Four glass tubes lie side by side over a circuit board, their pins in sockets at the rear. In transport they must not work loose. Datum: board's top face, middle of the row, at the ends of the domes; x across, y toward the sockets, z up, in mm.

- Tube axes: x ±18 and ±47.5, z 18.9. Tubes are 22.2 across. From each dome a glass tip, 4 across, stands out 6 and must not be loaded.
- Other makes end up to 2.5 nearer the sockets or 0.5 further out.
- Fixings: M3 threads under the board at x -66, 0 and 66, y -11.4, reached from above.
- Another board's arm lies beyond x 68, from z 23.8 up. The lid is at z 35.
- Each tube weighs 11 g; shocks reach 50 g. Glass runs at about 90 °C and may touch only soft material.
- Owners remove the part to change tubes. 2,500 a year.

The glass needs a soft stop that leaves the tip free, so each dome meets a stock silicone grommet in a 16 mm hole. The grommet's bore clears the tip. It suits a 1.5 mm panel, which sets the sheet: DC01 steel, laser cut and zinc plated.

The web is 142 mm long and 22 mm high, and has three legs, the middle one 16 mm wide and the outer ones 10 mm. Their feet bend away from the tubes in one stroke, where a screwdriver reaches them. The 6.6 x 3.6 mm slots let the bracket move 2.5 mm toward the sockets and 0.5 mm away, then clamp where it touches.

The upper corners are cut off by 12 mm. A square one would reach x 71 and hit the arm at x 68; cut, it passes the arm by about 2 mm.

Tubes, grommets and bracket weigh about 84 g, so a 50 g shock gives 41 N. The thin web bends between its three feet, so the middle one takes about 5/8 of that, 26 N. At 18.9 mm height this makes 491 N mm. A foot 10 mm wide, like the outer ones, would keep 6.4 mm of width beside its slot: 491 / 2.4 = 205 MPa. DC01 may yield from 140 MPa, so such a foot could bend. The middle leg and foot are therefore 16 mm wide, which leaves 12.4 mm beside the slot: 491 / 4.65 = 106 MPa, below yield.

CAD program (CadQuery, mm):

```python
"""Tube retainer.

Drawn with y up and z away from the sockets. Its origin is on the web's rear face,
level with the tubes' axes: y -1.4, z 18.9 from the brief's datum.
TUBE_Z, RETAINER_Y and TAB_Y are places in the whole product, in the brief's directions,
but from an origin 9.6 below the brief's datum and 1.6 nearer the sockets.
"""

import math

import cadquery as cq

SHEET, BEND_R = 1.5, 1.5
SCREW_HOLE = 3.6
STANDOFF_L = 8
TUBE_XS = (-47.5, -18, 18, 47.5)
TUBE_Z = 28.5
RETAINER_Y, RETAINER_W, RETAINER_CORNER = -3, 22, 12  # RETAINER_Y is its rear face
TAB_W, TAB_L, TAB_Y, TAB_SLOT, TAB_SHIFT = 10, 17, -13, 6.6, 1  # feet, screwed at TAB_Y and slotted to follow shorter tubes
MID_TAB_W = 16  # the middle foot takes about 5/8 of a shock
GROMMET_HOLE = 16
PCB = 1.6
MAIN_XS = (-66, 0, 66)
MAIN_TOP = STANDOFF_L + PCB


def retainer_web(reach):
    """The retainer's upright face about the tubes' axes, with legs that reach so far below them."""
    return (
        cq.Workplane("XY")
        .rect(2 * MAIN_XS[-1] + TAB_W, RETAINER_W)
        .extrude(SHEET)
        .edges("|Z and >Y")
        .chamfer(RETAINER_CORNER)
        .pushPoints([(x, -(reach + RETAINER_W / 2) / 2) for x in MAIN_XS[::2]])
        .rect(TAB_W, reach - RETAINER_W / 2)
        .pushPoints([(MAIN_XS[1], -(reach + RETAINER_W / 2) / 2)])
        .rect(MID_TAB_W, reach - RETAINER_W / 2)
        .extrude(SHEET)
        .edges("|Z and (not <Y)")
        .fillet(BEND_R)
        .pushPoints([(x, 0) for x in TUBE_XS])
        .circle(GROMMET_HOLE / 2)
        .cutBlind(SHEET)
    )


drop, bend = TUBE_Z - MAIN_TOP, SHEET + BEND_R
retainer = retainer_web(drop - bend)

# the feet
diagonal = math.sqrt(0.5)
for x in MAIN_XS:
    foot = (
        cq.Workplane("YZ")
        .moveTo(bend - drop, 0)
        .threePointArc((bend - drop - bend * diagonal, bend - bend * diagonal), (-drop, bend))
        .lineTo(-drop, TAB_L)
        .lineTo(SHEET - drop, TAB_L)
        .lineTo(SHEET - drop, bend)
        .threePointArc((bend - drop - BEND_R * diagonal, bend - BEND_R * diagonal), (bend - drop, SHEET))
        .close()
        .extrude((MID_TAB_W if x == 0 else TAB_W) / 2, both=True)
    )
    retainer = retainer.union(foot.translate((x, 0, 0)))

slots = (
    cq.Workplane("XZ", origin=(0, -drop, 0))
    .pushPoints([(x, RETAINER_Y - TAB_Y + TAB_SHIFT) for x in MAIN_XS])
    .slot2D(TAB_SLOT, SCREW_HOLE, 90)
    .extrude(-SHEET)
)

result = retainer.cut(slots)
```
